When an implement is unhitched, its two oil couplings and its cab plug need a place to hang, clear of the mud, from which a driver can lift them with one gloved hand. The rack is fixed to the outer face of a vertical side plate by two M6 threads, 19 and 30 mm behind the plate's front edge and 803 and 835 mm over the ground. A roof plate rises inward from that side plate at 33°, from about 883 mm, and ends at the same front edge; the hoses must hang in front of it. The ferrules are 24 and 28 mm thick on hoses of 20 and 24 mm, and the plug is 18 mm thick on an 8 mm cable. Above that, each has a collar at least 3 mm wider. Allow for a downward pull of 200 N; 20 racks a year, outdoors.

Couplings that hang by their collars need no latch. Each gets a round seat 1 mm larger than its ferrule or plug, and a slot that is open to the front and just wide enough for the hose. Lifted until the ferrule is clear, it passes out; hanging, it can't.

One 5 mm S355 blank does it, laser-cut with a single fold of 8 mm inside radius. The upright lies against the side plate, and the shelf folds inward at 943 mm, over the roof plate. A neck 32 mm wide carries the seats 27 mm in front of the headstock. At the neck's root a 200 N pull gives 200 × 87 / (32 × 5² / 6) = 130 MPa, well below yield.

The seats stand 39 and 48 mm apart, which leaves at least 17 mm of steel between them. The upright also has two short horns on its rear arm. Zinc plating suits edges that couplings rub, where paint would chip.

CAD program (OpenSCAD, mm):

```openscad
/*
Hose rack. x runs outward from the headstock's middle, y rearward with the side plate's front edge at -208, z up from the ground.
*/

$fn = 96;
eps = 0.1;

CLEAR_M6 = 6.6;  // clearance hole, ISO 273
HITCH_T = 15;
SIDE_X = 393.5;
SIDE_OUT = SIDE_X + HITCH_T;
RACK_T = 5;
RACK_R = 8;
RACK_TOP = 943;
RACK_FRONT = -148;  // the bend's ends in y
RACK_REAR = -110;

// outlines: [u, v] or [u, v, corner radius]
RACK = [
    [-205, 790, 5], [-172, 790, 5], [-168, 808], [-62, 812, 8],
    [-46, 858, 3], [-58, 858, 3], [-76, 832, 5], [-90, 832, 5],
    [-92, 856, 3], [-104, 856, 3], [-120, 832, 5], [-158, 832, 5],
    [RACK_REAR, 925], [RACK_REAR, RACK_TOP],
    [RACK_FRONT, RACK_TOP], [RACK_FRONT, 925], [-205, 822, 5]
];
RACK_SHELF = [
    [SIDE_OUT + RACK_T, RACK_REAR], [368, RACK_REAR, 5], [368, -200, 10],
    [318, -208, 10], [318, -262, 4], [454, -262, 4], [454, -208, 8],
    [400, -208, 8], [400, RACK_FRONT], [SIDE_OUT + RACK_T, RACK_FRONT]
];
RACK_SCREWS = [[-189, 803], [-178, 835]];
COUPLERS = [[381, -235], [429, -235]];
CAB_PLUG = [342, -235];
CAB_PLUG_D = 18;
CAB_CABLE_D = 10;
HOSE_D = [20, 24];  // pressure, return
FERRULE_D = [24, 28];

function unit(v) = v / norm(v);

// The arc that rounds corner p between its neighbours a and b.
function corner_arc(a, p, b, r) =
    let (
        u = unit(a - p),
        v = unit(b - p),
        half = acos(u * v) / 2,
        centre = p + unit(u + v) * r / sin(half),
        from = p + u * r / tan(half) - centre,
        start = atan2(from[1], from[0]),
        turn = -sign(cross(u, v)) * (180 - 2 * half),
        n = max(2, ceil($fn * abs(turn) / 360))
    )
    [for (k = [0 : n]) centre + r * [cos(start + turn * k / n), sin(start + turn * k / n)]];

function xy(p) = [p[0], p[1]];

function rounded(corners) =
    let (n = len(corners))
    [for (i = [0 : n - 1])
        each len(corners[i]) < 3
            ? [corners[i]]
            : corner_arc(xy(corners[(i + n - 1) % n]), xy(corners[i]),
                         xy(corners[(i + 1) % n]), corners[i][2])];

// A round seat with a slot to the shelf's front edge.
module seat(at, seat_d, slot_w) {
    translate(at) {
        circle(d = seat_d + 1);
        translate([-(slot_w + 1) / 2, -40])
            square([slot_w + 1, 40]);
    }
}

module upright() {
    translate([SIDE_OUT, 0, 0])
        rotate([90, 0, 90])
            linear_extrude(RACK_T)
                difference() {
                    polygon(rounded(RACK));
                    for (p = RACK_SCREWS)
                        translate(p) circle(d = CLEAR_M6);
                }
}

module shelf() {
    translate([0, 0, RACK_TOP - RACK_T])
        linear_extrude(RACK_T)
            difference() {
                polygon(rounded(RACK_SHELF));
                // a coupler is lifted, and its hose passes out
                for (i = [0 : 1])
                    seat(COUPLERS[i], FERRULE_D[i], HOSE_D[i]);
                seat(CAB_PLUG, CAB_PLUG_D, CAB_CABLE_D);
            }
}

// What lies outside radius r in the corner of the bend, along y.
module bend_corner(r, over = 0) {
    translate([SIDE_OUT - RACK_R, RACK_REAR + over, RACK_TOP - RACK_T - RACK_R])
        rotate([90, 0, 0])
            linear_extrude(RACK_REAR - RACK_FRONT + 2 * over)
                difference() {
                    square(r + eps);
                    circle(r);
                }
}

difference() {
    union() {
        upright();
        shelf();
        bend_corner(RACK_R);
    }
    bend_corner(RACK_R + RACK_T, eps);
}
```
